This is the cover over a spraying drone's electronics bay: 200 a year, outdoors in sun, pesticide and rotor wash. Heights are from the arms' axis, radii from the centre.

- Six blocks, 46 mm square, leave the bay every 60 degrees.
- The bay's twelve-sided plates reach 159 mm toward the arms and 156 mm between them, from -25 to +25. A foam seal on top overhangs by 2.8 mm and wants about 1 mm of squeeze.
- Midway between arms, six pads lean in by 3 degrees, with M4 threads at radius 159 and height +1.
- At the tail, between two arms, a lamp 28 mm wide reaches up to -18.
- Aerials at x = ±153, y = -31 rise to +91; their upper half must stand free.
- Two 2.5 mm leads enter over the tail arms at +38, 10 mm to the side, in grommets for 9 mm holes, as do the aerials.
- Wiring inside reaches +40. Receivers overhang at +150.

Sun and a low volume point to ASA sheet, vacuum-formed over one tool and trimmed. An injection mould for a shell 330 mm across wouldn't pay at 200 a year.

The shell is 1.5 mm thick. Its skirt follows the plates' twelve sides and leans in by 3 degrees, which releases it from the tool and lays it flat on the pads. At the seal it stands about 1.7 mm off the plate, which gives the squeeze. It ends at -26, just below the lower plate. Flat facets close the top at +105, with edges rounded at 4 mm.

A scoop of 62 mm radius is sunk into each side, so that the aerials leave the shell at +42 and stand free above it. Sharp rims would thin the sheet there as it is formed, so the scoops' rims are rounded too, at 3 mm outside and so 1.5 mm on the tool. That is 1 mm less than the edges that they cross, which lets the rounding run on across them.

Six notches, 48 mm wide and up to +24, clear the blocks by 1 mm. A seventh, 35 mm wide, clears the lamp. All have 4 mm corners and open downward, so once the receivers are out of the way, the canopy lifts straight up after six screws. The receivers' leads pass through it and are then unplugged inside.

The part in build123d (millimetres):

```python
"""Canopy. z = 0 is the ground, 506 below the arms' axis; the tail points to -y."""

from functools import cache
from math import asin, cos, degrees, radians, sin, tan
from build123d import *

BEARINGS = range(0, 360, 60)
MAST_ARMS = (240, 300)
ARM_Z = 506
CLEAR = {3: 3.4, 4: 4.5, 5: 5.5, 6: 6.6}
ROOT_SIZE = 46
LEAD_HOLE_D = 9
ROOF_Z = ARM_Z + ROOT_SIZE / 2
SHELL_WALL, SHELL_ROUND, SKIRT_LEAN = 1.5, 4, 3
SKIRT_ARM, SKIRT_PANEL, SKIRT_Z, CANOPY_TOP = 165, 162, 480, 611
CANOPY = [*[(b, SKIRT_ARM, SKIRT_Z, SKIRT_LEAN) for b in (-60, 0, 60)], *[(b, SKIRT_PANEL, SKIRT_Z, SKIRT_LEAN) for b in (-90, -30, 30, 90)],
          (0, 103, 588, 66), *[(s * b, *rest) for s in (-1, 1) for b, *rest in ((90, 159, 552, 48), (90, 116, 591, 64), (60, 162, 552, 44), (60, 125, 591, 60), (30, 159, 552, 38), (30, 128, 591, 60))]]
SCOOP_X, SCOOP_Z, SCOOP_R, SCOOP_ROUND = 162, 609, 62, 3  # the rims' rounding stays under SHELL_ROUND, whose edges it crosses
ARM_NOTCH_W, ARM_NOTCH_TOP, NOTCH_R = ROOT_SIZE + 2, ROOF_Z + 1, 4
LEAD_HOLE_Y, LEAD_HOLE_Z = 10, ROOF_Z + 15
LAMP_NOTCH_W, LAMP_NOTCH_TOP = 35, 493
CANOPY_SCREW_Z = 507
AERIAL_X = 153
AERIAL_Y = -31
UP = (Align.CENTER, Align.CENTER, Align.MIN)


def level(z):
    return Plane.XY.offset(z)


def bore(d, at, way, depth):
    """A round hole in the piece being built, from a point along a direction."""
    with Locations(Plane(at, z_dir=way)):
        Cylinder(d / 2, depth, align=UP, mode=Mode.SUBTRACT)


def faceted(facets, bottom, top, radius, inset=0, twins=True):
    """A block cut by flat facets, with every edge rounded; inset moves all its faces inward."""
    with BuildPart() as block:
        with Locations((0, 0, (bottom + top) / 2)):
            Box(800, 800, top - bottom - 2 * radius)
        for bearing, reach, z, lean in facets:
            for b in sorted({bearing % 360, (180 - bearing) % 360} if twins else {bearing}):
                out = Vector(1, 0, 0).rotate(Axis.Z, b)
                normal = out * cos(radians(lean)) + Vector(0, 0, sin(radians(lean)))
                split(bisect_by=Plane(out * reach + Vector(0, 0, z) - normal * radius, z_dir=normal), keep=Keep.BOTTOM)
        offset(amount=radius - inset)
    return block.part


def hand(b):
    """1 where the rotor turns anticlockwise seen from above, -1 where clockwise."""
    return 1 if b % 120 else -1


SKIRT = Pos(SKIRT_PANEL - (CANOPY_SCREW_Z - SKIRT_Z) * tan(radians(SKIRT_LEAN)), 0, CANOPY_SCREW_Z) * Rot(0, 90 - SKIRT_LEAN, 0)
PANELS = [Rot(0, 0, b + 30) for b in BEARINGS]


def axis_of(place, x=0, y=0, z=1):
    return (place * Pos(x, y, z)).position - place.position


@cache
def canopy_form(inset):
    with BuildPart() as form:
        add(faceted(CANOPY, SKIRT_Z - 20, CANOPY_TOP, SHELL_ROUND, inset))
        with BuildSketch(Plane.XZ):
            with Locations((-SCOOP_X, SCOOP_Z), (SCOOP_X, SCOOP_Z)):
                Circle(SCOOP_R + inset)
        extrude(amount=SKIRT_ARM, both=True, mode=Mode.SUBTRACT)
        scoops = form.faces().filter_by(GeomType.CYLINDER).sort_by(SortBy.AREA)[-2:]
        fillet([e for scoop in scoops for e in scoop.edges()], SCOOP_ROUND - inset)
    return form.part


NOTCHES = [*[(b, ARM_NOTCH_W, ARM_NOTCH_TOP) for b in BEARINGS], (270, LAMP_NOTCH_W, LAMP_NOTCH_TOP)]
LEAD_HOLES = [Rot(0, 0, b) * Pos(SKIRT_ARM - (LEAD_HOLE_Z - SKIRT_Z) * tan(radians(SKIRT_LEAN)), hand(b) * LEAD_HOLE_Y, LEAD_HOLE_Z) * Rot(0, 90 - SKIRT_LEAN, 0) for b in MAST_ARMS]
SCOOP_LEAN = degrees(asin((SCOOP_X - AERIAL_X) / SCOOP_R))
AERIAL_HOLES = [Pos(side * SCOOP_X, AERIAL_Y, SCOOP_Z) * Rot(0, side * SCOOP_LEAN, 0) * Pos(0, 0, -SCOOP_R) for side in (-1, 1)]
CANOPY_HOLES = [*[(CLEAR[4], p * SKIRT * Pos(0, 0, 1), 5) for p in PANELS], *[(LEAD_HOLE_D, p * Pos(0, 0, 1), 5) for p in LEAD_HOLES + AERIAL_HOLES]]

with BuildPart() as canopy:
    add(canopy_form(0))
    add(canopy_form(SHELL_WALL), mode=Mode.SUBTRACT)
    split(bisect_by=level(SKIRT_Z), keep=Keep.TOP)
    for b, width, top in NOTCHES:
        with BuildSketch(Plane.YZ.rotated((0, 0, b)).offset(SKIRT_PANEL)):
            with Locations((0, SKIRT_Z)):
                RectangleRounded(width, 2 * (top - SKIRT_Z), NOTCH_R)
        extrude(amount=8, both=True, mode=Mode.SUBTRACT)
    for d, place, depth in CANOPY_HOLES:
        bore(d, place.position, -axis_of(place), depth)

result = canopy.part
```
